If a robot's base axis runs away, this pin has to catch the turret. It may be ruined in doing so; the iron castings may not.

Datum: the top of a boss on the fixed base, 150 mm from the axis of turning. The boss has a reamed 22 mm hole, 48 mm deep, and bears a side force of 25 kN. The turret's finger comes round at that radius, with its lower end 24 mm above the boss. A soft sleeve, 22 mm in the bore and 24 mm long, sits on the pin where the finger strikes. A lug of the turret passes over the pin 45 mm above the boss.

Loads: the stalled drive pushes with 1,200 Nm and must leave no mark. A full runaway brings about 370 J. Surroundings are dusty, with coolant mist. 300 a year, plus spares.

The pin is a fuse, so I choose the steel by the force at which it bends. It stands 42 mm high, 3 mm under the lug, and the finger bears on it from 24 to 42 mm: a lever of 33 mm.

S355 of this thickness yields from 345 MPa, so a 22 mm pin bends fully at 22³/6 × 345 = 0.61 kNm, or 19 kN, at the least. But the boss must outlast the strongest bar too. S355 may have a tensile strength of 630 MPa, and a pin that bends this far hardens towards it: 22³/6 × 630 = 1.12 kNm. Once the pin leans away, the finger bears on it only with its lower edge, at 24 mm: 1.12 / 0.024 = 47 kN. That is 22 kN beyond the boss's 25 kN, and can break it. A thinner pin is no cure: to keep the strongest bar within 25 kN it could be no thicker than 17.8 mm, and the weakest bar would then yield from 5.8 kN, under the push of the stalled drive. So I keep the 22 mm, and ask the base's designer for a boss that bears 50 kN, applied 24 mm above its top. The turret's finger takes the same push, so I ask its designer for 50 kN at the finger's lower edge. The finger can grow in width, but not toward the sleeve, which it clears by less than 2 mm at the end of the turret's travel. Until both bear this, a runaway can still break the iron. A tempered alloy pin with a yield of 650 MPa would be worse: it holds until 35 kN, and hardens from there. The stalled drive gives 1,200 / 0.15 = 8 kN, and yielding begins only at about 11 kN.

A runaway of 370 J bends the pin by 370 / 612 = 0.605 rad, about 35°. Then it is replaced.

The shape is a plain cylinder, turned from soft bar to 21.96 mm so that it slides into its hole, with broken edges. It is blackened against rust.

CAD program (FreeCAD, mm):

```python
"""Stop pin."""

import FreeCAD as App
import Part
from FreeCAD import Vector

STOP_D = 22
STOP_H = 42
STOP_DEPTH = 48
EDGE_BREAK = 0.3
SLIP = 0.04

# of mild steel: it is meant to bend in a crash before the castings break, which takes a boss and a finger that bear 50 kN, and is then renewed
stop_pin = Part.makeCylinder((STOP_D - SLIP) / 2, STOP_DEPTH + STOP_H, Vector(0, 0, -STOP_DEPTH))
rims = [e for e in stop_pin.Edges if isinstance(e.Curve, Part.Circle)]

result = stop_pin.makeChamfer(EDGE_BREAK, rims)
Part.show(result)
```
